Each arm of a small folding quadcopter is a hollow beam in two halves. This is the top half; it holds the motor. Datum: pivot axis at x 0, rotor axis at x 15, z up from the ground; mm.
- Bottom half: meets at z 16; beam 5.4 wide, pod 7.8 across, round barrel at the pivot 8.1 across. Its pivot sleeve, 4.9 across at its foot, rises to z 19.1. Its spring loop on the pod's far side has an opening 3.0 wide, and a bar at z 17.55 that reaches in to 3.95 from the rotor axis. Below it the pod's rim is cut down to z 14.8 over ±40°.
- Body: ceiling over the pivot at z 19.2; the barrel turns in a round pocket 8.4 across.
- Motor: can 6.0 across, 15 long, top face z 23; it must not turn or slip.
- Propeller hub: 3.85 across, from z 24.6, and may drop 0.2 in a knock, until the can lands on the bottom half's ledge at z 7.8.
- Two 0.5 leads run inside.
- Load: 10 N sideways at the rotor, against a stop at x 4.
- 400,000 a year, at toy cost.

The motor has to be held without glue or screws. Four ribs stand 5.8 mm apart across the bore and crush on the 6.0 can, which stops under a crown at z 23. The crown's hole is 4.2 mm, wider than the hub by 0.175 mm all round. A hub knocked down by 0.2 comes level with the hole's rim, at z 24.4, and doesn't rub on it.

At this number I injection mould it, in PA6, which fills beam sides of 0.7 mm. The roof is 0.9. The push bends the beam by 10 x 11 = 110 N·mm; this half alone has about 11 mm³ of section modulus, so 10 MPa. The side wall at the stop is to be tested.

A round lug, 2.8 wide and 4.25 from the rotor axis, snaps under the loop's bar and overlaps it by 0.3. A tongue below it fills the cut rim. Two small tabs at x 7 line up the beam's walls, and a hole in the roof slips over the sleeve.

Four windows bare the can's upper end. They run out through the top, so the mould opens without slides.

CAD program (CadQuery, mm):

```python
"""Arm upper."""

import math
import cadquery as cq

ARM_WALL, SIDE_WALL = 0.9, 0.7
DRAFT = 1
ARM = 15
CAP_Z = 19.2
BARREL_R, BARREL_BLEND = 4.05, 0.8
SLEEVE_D = 4.9
BEAM_W = 5.4
SPLIT_Z = 16
BEAM_TOP = CAP_Z
POD_R, POD_END_R, POD_TOP = 3.9, 3.8, 24.2
POD_WAIST_Z = 8
WINDOW_Z, WINDOW_W, WINDOW_ANGLES = 20.1, 2.7, (40, 135, 225, 320)
CROWN_HOLE, CROWN_RING_R, CROWN_RING_H = 4.2, 2.5, 0.2  # the hole is wider than the hub, which comes down level with its rim when the motor lands on the ledge
LUG_W = 2.8
LUG_R = 4.25
LUG_TOP = 17.45
LATCH_PLAY = 0.1
LOOP_R = 4.8
LOOP_KNEE = 14.8
NOTCH_Z, NOTCH_ANGLE = LOOP_KNEE, 40  # behind the loop the pod's rim steps down, so that the loop's legs can spring
TAB_AT, TAB, TAB_L = 7, (0.7, 0.8), 1  # two tabs line up the halves
MOTOR_D = 6
MOTOR_L = 15
MOTOR_TOP = POD_WAIST_Z + MOTOR_L
SEAT_R = MOTOR_D / 2 + 0.03
RIB_R, RIB_CRUSH, RIB_Z = 0.4, 0.1, 19  # four crush ribs grip the can
HUB_Z = 24.6


def oblong(x0, x1, y0, y1, z):
    """A rectangle at height z, ready to extrude."""
    return cq.Workplane("XY", origin=((x0 + x1) / 2, (y0 + y1) / 2, z)).rect(x1 - x0, y1 - y0)


def sector(inner, outer, start, end, z):
    """A piece of a ring at height z, ready to extrude."""
    def at(radius, angle):
        return radius * math.cos(math.radians(angle)), radius * math.sin(math.radians(angle))

    middle = (start + end) / 2
    return (
        cq.Workplane("XY", origin=(0, 0, z))
        .moveTo(*at(inner, start))
        .lineTo(*at(outer, start))
        .threePointArc(at(outer, middle), at(outer, end))
        .lineTo(*at(inner, end))
        .threePointArc(at(inner, middle), at(inner, start))
        .close()
    )


def beam_plan(inset, length):
    """Barrel and beam, blended where they meet."""
    radius, side, blend = BARREL_R - inset, BEAM_W / 2 - inset, BARREL_BLEND + inset
    blend_y = side + blend
    blend_x = math.sqrt((radius + blend) ** 2 - blend_y ** 2)
    touch_x, touch_y = (c * radius / (radius + blend) for c in (blend_x, blend_y))
    return (
        cq.Workplane("XY", origin=(0, 0, SPLIT_Z))
        .moveTo(length, -side)
        .lineTo(length, side)
        .lineTo(blend_x, side)
        .tangentArcPoint((touch_x, touch_y), relative=False)
        .threePointArc((-radius, 0), (touch_x, -touch_y))
        .tangentArcPoint((blend_x, -side), relative=False)
        .close()
    )


def beam_shell(z):
    """Barrel and beam of the upper half of an arm, from the split to its outer face at z."""
    room = beam_plan(SIDE_WALL, ARM - POD_R + 0.2).extrude(z - ARM_WALL - SPLIT_Z, taper=DRAFT)
    return beam_plan(0, ARM).extrude(z - SPLIT_Z, taper=DRAFT).cut(room)


def latch_lug():
    """It is round like the loop that springs over it, and stands on the tongue that fills the lower pod's notch."""
    tongue = sector(SEAT_R + 0.22, POD_R, 1 - NOTCH_ANGLE, NOTCH_ANGLE - 1, SPLIT_Z).extrude(NOTCH_Z + LATCH_PLAY - SPLIT_Z)
    return (
        cq.Workplane("XZ")
        .polyline([(3.3, SPLIT_Z), (POD_R, SPLIT_Z), (LUG_R, LUG_TOP - 0.3), (LUG_R, LUG_TOP), (3.3, LUG_TOP)])
        .close()
        .revolve(360, (0, 0, 0), (0, 1, 0))
        .intersect(oblong(0, LOOP_R, -LUG_W / 2, LUG_W / 2, SPLIT_Z).extrude(LUG_TOP - SPLIT_Z))
        .union(tongue)
    )


roof, inside = BEAM_TOP - ARM_WALL, BEAM_W / 2 - SIDE_WALL

windows = (
    cq.Workplane("YZ", origin=(2, 0, 0))
    .polyline([(-WINDOW_W / 2, WINDOW_Z), (WINDOW_W / 2, WINDOW_Z), (WINDOW_W / 2 + 0.15, POD_TOP + 1),
               (-WINDOW_W / 2 - 0.15, POD_TOP + 1)])
    .close()
    .extrude(3)
    .edges("|X").edges("<Z").fillet(0.5)
    .cut(cq.Workplane("XY").circle(SEAT_R).extrude(POD_TOP + 2))
)

pod = (
    cq.Workplane("XZ")
    .polyline([(0, SPLIT_Z), (POD_R, SPLIT_Z), (POD_END_R, POD_TOP), (0, POD_TOP)])
    .close()
    .revolve(360, (0, 0, 0), (0, 1, 0))
    .faces(">Z").edges().fillet(0.25)
    .union(cq.Workplane(obj=cq.Solid.makeCone(CROWN_RING_R, CROWN_RING_R - CROWN_RING_H, CROWN_RING_H,
                                              pnt=cq.Vector(0, 0, POD_TOP))))
)
for angle in WINDOW_ANGLES:
    pod = pod.cut(windows.rotate((0, 0, 0), (0, 0, 1), angle))
pod = pod.union(latch_lug())

bore = (  # led in below
    cq.Workplane("XZ")
    .polyline([(0, SPLIT_Z), (SEAT_R + 0.22, SPLIT_Z), (SEAT_R + 0.05, SPLIT_Z + 0.3), (SEAT_R, WINDOW_Z), (SEAT_R, MOTOR_TOP),
               (CROWN_HOLE / 2, MOTOR_TOP), (CROWN_HOLE / 2, HUB_Z), (0, HUB_Z)])
    .close()
    .revolve(360, (0, 0, 0), (0, 1, 0))
)

rib_x = MOTOR_D / 2 - RIB_CRUSH + RIB_R
rib = (
    cq.Workplane("XY", origin=(rib_x, 0, RIB_Z))
    .circle(RIB_R)
    .extrude(MOTOR_TOP - RIB_Z)
    .union(cq.Workplane(obj=cq.Solid.makeCone(RIB_R / 3, RIB_R, 1.5, pnt=cq.Vector(rib_x, 0, RIB_Z - 1.5))))
)

tab = (
    oblong(TAB_AT, TAB_AT + TAB[0], inside - TAB[1], inside + 0.2, SPLIT_Z)
    .extrude(roof - SPLIT_Z)
    .union(oblong(TAB_AT, TAB_AT + TAB[0], inside - TAB[1], inside - 0.08, SPLIT_Z).extrude(-TAB_L, taper=3))
)

upper = (
    beam_shell(BEAM_TOP)
    # it slips over the lower shell's sleeve
    .cut(cq.Workplane("XY", origin=(0, 0, roof)).circle(SLEEVE_D / 2).extrude(ARM_WALL))
    .cut(cq.Workplane(obj=cq.Solid.makeCone(SLEEVE_D / 2 + 0.3, SLEEVE_D / 2, 0.3, pnt=cq.Vector(0, 0, roof))))
    .union(pod.translate((ARM, 0, 0)))
    .cut(bore.translate((ARM, 0, 0)))
)
for angle in (0, 90, 180, 270):
    upper = upper.union(rib.rotate((0, 0, 0), (0, 0, 1), angle).translate((ARM, 0, 0)))
upper = upper.union(tab).union(tab.mirror("XZ"))

result = upper
```
